A coreless motor drives the gears of a small servo through this pinion. Heights in mm are from the motor's mounting face.

- Shaft: 1.0 mm, plain, ending at 3.8. The motor's nose reaches 0.8. The shaft can be backed up from behind during assembly.
- Mating wheel: 42 teeth, module 0.3, 20°, shift -0.45, from 2.3 to 3.2, axis 7.5 away. Its teeth are thinned to give the mesh all of its 0.05 backlash.
- It turns in a closed hood, 3.85 mm across inside and 4.1 high, open only toward the wheel.
- Up to 10 mN m and 27,000 rpm, with constant reversals.
- It must never slip or work loose; there is no access once the servo is closed.
- 30,000 a year; module 0.3 is the finest hob available.

At module 0.3 the 7.5 mm centres and a 42-tooth wheel leave eight teeth. A shift of +0.45 removes most of the undercut and leaves 0.465 mm of steel between root and bore. It also sharpens the tips, so I shorten the addendum to 0.9 of the module. The tips are then 0.10 mm wide instead of 0.04.

A plain press fit holds it, 0.004 to 0.010 mm tight. Even the loosest grips with about 300 MPa over 2 mm of shaft, good for some 100 mN m against the 10 needed. The tightest would pass yield at the bore, so the steel is 42CrMo4 toughened, not fully hard: it gives a little and does not crack.

The pinion is 2 mm long, from 1.8 to 3.8, and overlaps the 0.9 mm wheel by at least 0.5 at each side. Its 3.21 mm tip diameter turns freely in the hood.

The part in OpenSCAD (millimetres):

```openscad
// Motor pinion. It stands on z = 0, which is 1.8 above the motor's mounting face; z0 and z1 count from the servo's underside, 16.5 below that face.

$fn = 96;
eps = 0.01;

// Involute spur teeth, and the levels between which they stand.
module_size = 0.3;
count = 8;
shift = 0.45;
backlash = 0;
z0 = 18.3;
z1 = 20.3;
pressure_angle = 20;
addendum = 0.9;

pitch_r = module_size * count / 2;
tip_r = pitch_r + module_size * (addendum + shift);
root_r = pitch_r - module_size * (1.25 - shift);
width = z1 - z0;

BREAK = 0.1;
MOTOR_PRESS = 0.01;
MOTOR_SHAFT_D = 1.0;

base_r = pitch_r * cos(pressure_angle);
out_r = pitch_r + module_size * (1.2 + shift);
arc_steps = 12;

function polar(radius, angle) = radius * [cos(angle), sin(angle)];

// The involute function, in degrees.
function inv(angle) = tan(angle) * 180 / PI - angle;

// Half the angle that a tooth covers at that radius.
function half_tooth(radius) =
    let (thickness = module_size * (PI / 2 + 2 * shift * tan(pressure_angle)) - backlash,
         there = acos(min(1, base_r / radius)))
    thickness / (2 * pitch_r) * 180 / PI + inv(pressure_angle) - inv(there);

function flank(radius, side) = polar(radius, side * (180 / count - half_tooth(radius)));

// Points on the arc from a through b to c, which is less than a half circle.
function arc(a, b, c) =
    let (d = 2 * (a.x * (b.y - c.y) + b.x * (c.y - a.y) + c.x * (a.y - b.y)),
         centre = [(a * a) * (b.y - c.y) + (b * b) * (c.y - a.y) + (c * c) * (a.y - b.y),
                   (a * a) * (c.x - b.x) + (b * b) * (a.x - c.x) + (c * c) * (b.x - a.x)] / d,
         from = atan2(a.y - centre.y, a.x - centre.x),
         to = atan2(c.y - centre.y, c.x - centre.x),
         sweep = (to - from + 540) % 360 - 180)
    [for (i = [0:arc_steps]) centre + polar(norm(a - centre), from + sweep * i / arc_steps)];

// A gap between two teeth, around +X.
module tooth_gap() {
    polygon(concat(
        // the hob rounds the pinions' roots too
        arc(flank(root_r, -1), [root_r, 0], flank(root_r, 1)),
        arc(flank(base_r, 1), flank((base_r + out_r) / 2, 1), flank(out_r, 1)),
        [[out_r + 2 * module_size, 0]],
        arc(flank(out_r, -1), flank((base_r + out_r) / 2, -1), flank(base_r, -1))
    ));
}

// The gaps between the teeth; the first tooth lies on +X.
module tooth_gaps() {
    for (i = [0:count - 1])
        rotate((i + 0.5) * 360 / count)
            tooth_gap();
}

difference() {
    union() {
        cylinder(r = tip_r, h = width - BREAK);
        translate([0, 0, width - BREAK])
            cylinder(r1 = tip_r, r2 = tip_r - BREAK, h = BREAK);
    }
    translate([0, 0, -eps]) {
        cylinder(d = MOTOR_SHAFT_D - MOTOR_PRESS, h = width + 2 * eps);
        linear_extrude(width + 2 * eps)
            tooth_gaps();
    }
}
```
